When a robotic mower docks, a station's tongue slides over its front. This part guides the tongue and carries two sprung charging contacts. Datum: the front deck's surface on the centre line, at the foot of the step behind it; x forward, in mm.

- Tongue: 100 wide, underside 25 ± 2 above the deck, entering from the front
- Contacts: strips 38 wide at y = ±26, each held by two 2.9 screws at x = 10, 7 either side of its middle, against faces 10.8 above the deck. They rise from x = 17.5 to a crown 28 high, and their free tips, which must not spring up, lie at x = 58 to 61, 19.5 above the deck.
- Deck: front edge at x = 65; 4.4 holes at x = 14 and 48, y = ±51.5, for 3.9 screws from below
- Room: x = 80, y = ±85, 50 high
- Rain must not collect inside
- Sun, knocks in docking; 20,000 a year

The shape is a low table between two guides, moulded in ASA for the sun, with 2.5 mm walls.

The table's top is 22 mm above the deck, 1 mm under the lowest tongue. The channel between the guides is 110 mm wide at the table and opens upward, which leaves the tongue 5 mm a side. The guides rise 22 mm above the table. They slope up from the front, and their outer edges are rounded; those along the channel are left sharp.

Two windows, 42 x 39 mm, let the contacts through. Each window's front edge ends at x = 59, so the contact's tip catches under the roof and cannot spring out. Four small bosses reach down to the contacts' seat, and four larger ones to the deck.

The bowed front stands ahead of the deck's edge and leaves a slot about 4 mm wide for water. A notch 16 x 3 mm in each side's rim drains the rest. The windows and all bosses lie along the draw, so no slide is needed.

The part in FreeCAD (millimetres):

```python
"""Charging nose. The brief's datum lies at x = 70, z = 146 here; the apron is the brief's deck."""

import math
import FreeCAD as App
import Part
from FreeCAD import Vector

THIN = 2.5
CORE_DRAFT = 0.5
BIG_BOSS = 7.6
BIG_PILOT = 3
SMALL_BOSS = 5.8
SMALL_PILOT = 2.2
APRON_Z = 146
NOSE_PLAN = [(71.5, 72, 5), (132.5, 70, 16), (144, 0, 200)]  # its bowed front stands ahead of the apron, which leaves a drain slot of 4 x 70
NOSE_Z, NOSE_TOP, NOSE_CHANNEL, NOSE_BLEND = 168, 190, 55, 3.5
NOSE_SCREWS = [(x, y) for x in (84, 118) for y in (-51.5, 51.5)]
CONTACT_Y, CONTACT_W, CONTACT_T, CONTACT_X, CONTACT_Z = 26, 38, 0.3, 75, 156.5
CONTACT_HOLE_X, CONTACT_HOLES_Y = 5, (-7, 7)  # the inner screw also holds the lead's terminal
CONTACT_WINDOW = (87, 129)
NOSE_DRAIN = (16, 3)  # and a notch in the rim at each side


def tan(degrees):
    return math.tan(math.radians(degrees))


def both_sides(places):
    return [(x, side * y) for x, y in places for side in (-1, 1)]


def rounded(corners, grow=0):
    """A closed wire through (point, radius) corners; grow offsets it where all corners are round."""
    bends = []
    for i, (p, r) in enumerate(corners):
        if not r:
            bends.append([p])
            continue
        a = (corners[i - 1][0] - p).normalize()
        b = (corners[(i + 1) % len(corners)][0] - p).normalize()
        middle = (a + b).normalize()
        cosine = a.dot(middle)
        sine = math.sqrt(1 - cosine ** 2)
        centre = p + middle * (r / sine)
        reach = r * cosine / sine
        points = (p + a * reach, centre - middle * r, p + b * reach)
        bends.append([centre + (q - centre) * ((r + grow) / r) for q in points])
    edges = []
    for i, bend in enumerate(bends):
        if len(bend) == 3:
            edges.append(Part.Arc(*bend).toShape())
        edges.append(Part.LineSegment(bend[-1], bends[(i + 1) % len(bends)][0]).toShape())
    return Part.Wire(edges)


def plan(half, grow, z):
    """An outline with round corners, symmetric about the x axis."""
    corners = [*half, *[(x, -y, r) for x, y, r in half[::-1] if y]][::-1]
    return rounded([(Vector(x, y, z), r) for x, y, r in corners], grow)


def drafted(half, grow, z0, z1, draft):
    """The outline at z0, drawn to z1 and narrowing on the way."""
    return Part.makeLoft([plan(half, grow, z0), plan(half, grow - (z1 - z0) * tan(draft), z1)], True, True)


def pegs(places, d, z0, z1, draft=CORE_DRAFT):
    """Bosses or cored holes of diameter d at z1, widening toward z0."""
    height = abs(z1 - z0)
    return [Part.makeCone(d / 2 + height * tan(draft), d / 2, height, Vector(x, y, z0), Vector(0, 0, z1 - z0)) for x, y in places]


def across(corners, half, direction):
    """A profile drawn to both sides of its plane."""
    face = Part.Face(rounded(corners))
    return face.translated(direction * -half).extrude(direction * (2 * half))


def nose_body(depth):
    """A low table for the contacts between two ramps that guide the station's tongue."""
    rear, front, top, table = NOSE_PLAN[0][0], NOSE_PLAN[-1][0], NOSE_TOP - depth, NOSE_Z - depth
    side = [
        (Vector(rear - 5, 0, APRON_Z), 0),
        (Vector(front, 0, APRON_Z), 0),
        (Vector(front, 0, table), 0),
        (Vector(front - 24 - depth / 4, 0, table), 10 + depth),  # toe
        (Vector(rear + 12 - depth / 4, 0, top), 15 - depth),  # brow
        (Vector(rear - 5, 0, top), 0),
    ]
    body = across(side, 90, Vector(0, 1, 0))
    body = body.common(drafted(NOSE_PLAN, -depth, APRON_Z, NOSE_TOP + 1, 3))

    crown = []
    for face in body.Faces:
        u0, u1, v0, v1 = face.ParameterRange
        if face.normalAt((u0 + u1) / 2, (v0 + v1) / 2).z > 0.5:
            crown.extend(face.Edges)
    rim = [edge for edge in crown if sum(edge.isSame(other) for other in crown) == 1]
    body = body.makeFillet(NOSE_BLEND - depth, rim)

    channel = [(NOSE_CHANNEL + depth, table), (NOSE_CHANNEL + depth + 4, NOSE_TOP + 1)]
    channel += [(-y, z) for y, z in channel[::-1]]
    body = body.cut(across([(Vector(0, y, z), 0) for y, z in channel], 200, Vector(1, 0, 0)))
    return body.removeSplitter()


CONTACT_SCREWS = both_sides([(CONTACT_X + CONTACT_HOLE_X, CONTACT_Y + y) for y in CONTACT_HOLES_Y])


def contact_windows():
    x0, x1 = CONTACT_WINDOW
    windows = []
    for y in (-CONTACT_Y, CONTACT_Y):
        y0, y1 = y - (CONTACT_W + 1) / 2, y + (CONTACT_W + 1) / 2
        corners = [(x0, y0), (x1, y0), (x1, y1), (x0, y1)]
        outline = rounded([(Vector(cx, cy, NOSE_Z), 0.8) for cx, cy in corners])
        windows.append(Part.Face(outline).extrude(Vector(0, 0, -THIN)))
    return windows


def nose_drains():
    """One drafted bar across the nose notches the rim at both sides."""
    (width, height), middle = NOSE_DRAIN, sum(x for x, _ in NOSE_SCREWS) / len(NOSE_SCREWS)
    low, high = width / 2, width / 2 - height * tan(5)
    points = [
        (middle - low, APRON_Z),
        (middle + low, APRON_Z),
        (middle + high, APRON_Z + height),
        (middle - high, APRON_Z + height),
    ]
    return across([(Vector(x, 0, z), 0) for x, z in points], 90, Vector(0, 1, 0))


under, seat = NOSE_Z - THIN, CONTACT_Z + CONTACT_T
nose = nose_body(0).cut(nose_body(THIN))
nose = nose.multiFuse(pegs(NOSE_SCREWS, BIG_BOSS, under, APRON_Z) + pegs(CONTACT_SCREWS, SMALL_BOSS, under, seat))
nose = nose.removeSplitter()
for pilot in pegs(NOSE_SCREWS, BIG_PILOT - 0.1, APRON_Z, under - 0.5) + pegs(CONTACT_SCREWS, SMALL_PILOT, seat, under + 1):
    nose = nose.cut(pilot)
for window in contact_windows():
    nose = nose.cut(window)
nose = nose.cut(nose_drains())

result = nose.removeSplitter()
Part.show(result)
```
